Two toothed stacks, each 7.0 mm long and made of 20 sheets, sit on one stepper shaft with a ring magnet between them. The magnet is 14.6 mm outside, 9.1 inside. One sheet design should serve both stacks, although their teeth must stand half a pitch apart. At 40 sheets a motor, that is 40,000 a year.

From the rotor's axis: the shaft is 9 mm in diameter, with one flat 4.1 mm from the centre, the same for both stacks. They are bonded on. The stator's bore is 16 mm, and its teeth have a pitch of 7.2 degrees. The air gap is 0.06 mm a side.

The press cannot punch a slot narrower than the sheet is thick. Stacks must arrive at the bench as single pieces. The motor turns at up to 1,440 rpm.

A pitch of 7.2 degrees means 50 teeth. At 15.88 mm diameter the pitch is 1.0 mm, so gaps of 0.58 mm leave teeth 0.42 mm wide. Both are wider than the 0.35 mm electrical steel that 20 sheets in 7 mm call for.

To make one die serve both stacks, the first gap stands a quarter pitch, 1.8 degrees, off the flat's centre line. Turn a stack over and its gaps fall 1.8 degrees to the other side, which puts the two half a pitch apart.

The bore is 9.02 mm and the flat has 0.01 mm of play, room for adhesive. That play lets each stack sit 0.01 mm off centre and then turn 0.6 degrees either way, so the flat sets the half pitch only roughly. While the adhesive sets, a jig must centre both stacks by their ground teeth, with a blade in a gap of each to hold them half a pitch apart. Four half-sheared pegs at 6.2 mm radius lie between bore and tooth roots and lock the sheets into a stack. Pegs in every sheet would also lock each stack to the next one in the die. In every twentieth sheet, the one farthest from the magnet, the die therefore pierces four 1 mm holes in place of the pegs. It is the first of its stack: its holes grip the pegs of the sheet that follows, and nothing stands out to catch the stack before. Both stacks come out alike, with 19 pegged sheets and one pierced. The teeth are then ground from the bore, since stacked punched edges would be too uneven for a 0.06 mm gap. A sheet punched at the ground size, 15.88 mm, would leave nothing to grind, and grinding it would open the air gap. The die therefore punches it 16.08 mm across, with gaps 0.55 mm deep, so that 0.1 mm a side can come off. The program draws the pegged sheet as punched, and the pierced one when END_SHEET is set to True.

CAD program (CadQuery, mm):

```python
"""Rotor lamination, as punched. The pegs of both stacks point away from the magnet."""

from math import cos, radians, sin
import cadquery as cq

SHEET = 0.35
PEG_D, PEG_H, PEG_GRIP = 1, 0.2, 0.02
ROTOR_PEGS, ROTOR_PEG_R = 4, 6.2
STATOR_BORE = 16
AIR_GAP = 0.06  # between the honed bore and the ground rotor; register, seats and run-out take 0.05 at worst
TEETH = 50  # 0.72 degrees a step; the slots of a 100-tooth rotor are finer than the die can punch
GAP_W, GAP_DEPTH = 0.58, 0.45  # between teeth, once they are ground
GRIND = 0.1  # a side, punched on and ground off the finished stack
END_SHEET = False  # True draws every twentieth sheet, which has holes in place of the pegs
TOOTH_STEP = 360 / TEETH
BOND = 0.02  # play for adhesive
CORE_D = 9
CORE_FLAT = 4.1


def polar(r, angle):
    return r * cos(radians(angle)), r * sin(radians(angle))


def top(z):
    return cq.Workplane("XY", origin=(0, 0, z))


def interlock(sheet, places):
    """Half-sheared pegs, each of which grips in the pit of the next sheet."""
    pegs = top(0).pushPoints(places).circle((PEG_D + PEG_GRIP) / 2).extrude(PEG_H)
    pits = top(-SHEET).pushPoints(places).circle(PEG_D / 2).extrude(PEG_H)
    return sheet.union(pegs).cut(pits)


ROTOR_R = STATOR_BORE / 2 - AIR_GAP  # ground
PUNCHED_R = ROTOR_R + GRIND
FIRST_GAP = 90 + TOOTH_STEP / 4  # a quarter pitch off the flat: the stack that is turned over stands half a pitch round
ROTOR_PEG_PLACES = [polar(ROTOR_PEG_R, (k + 0.5) * 360 / ROTOR_PEGS) for k in range(ROTOR_PEGS)]

bore = (
    top(0)
    .circle((CORE_D + BOND) / 2)
    .extrude(-SHEET)
    .cut(
        cq.Workplane("XY")
        .box(CORE_D, CORE_D, 3 * SHEET, centered=(True, False, True))
        .translate((0, CORE_FLAT + BOND / 2, 0))
    )
)
gaps = (
    top(0)
    .polarArray(PUNCHED_R, FIRST_GAP, 360, TEETH)
    .slot2D(2 * (GAP_DEPTH + GRIND), GAP_W)
    .extrude(-SHEET)
)
lamination = top(0).circle(PUNCHED_R).extrude(-SHEET).cut(gaps).cut(bore)

if END_SHEET:  # pierced right through, so that the stack before stays loose
    lamination = lamination.cut(
        top(0).pushPoints(ROTOR_PEG_PLACES).circle(PEG_D / 2).extrude(1.5 * SHEET, both=True)
    )
else:
    lamination = interlock(lamination, ROTOR_PEG_PLACES)

result = lamination
```
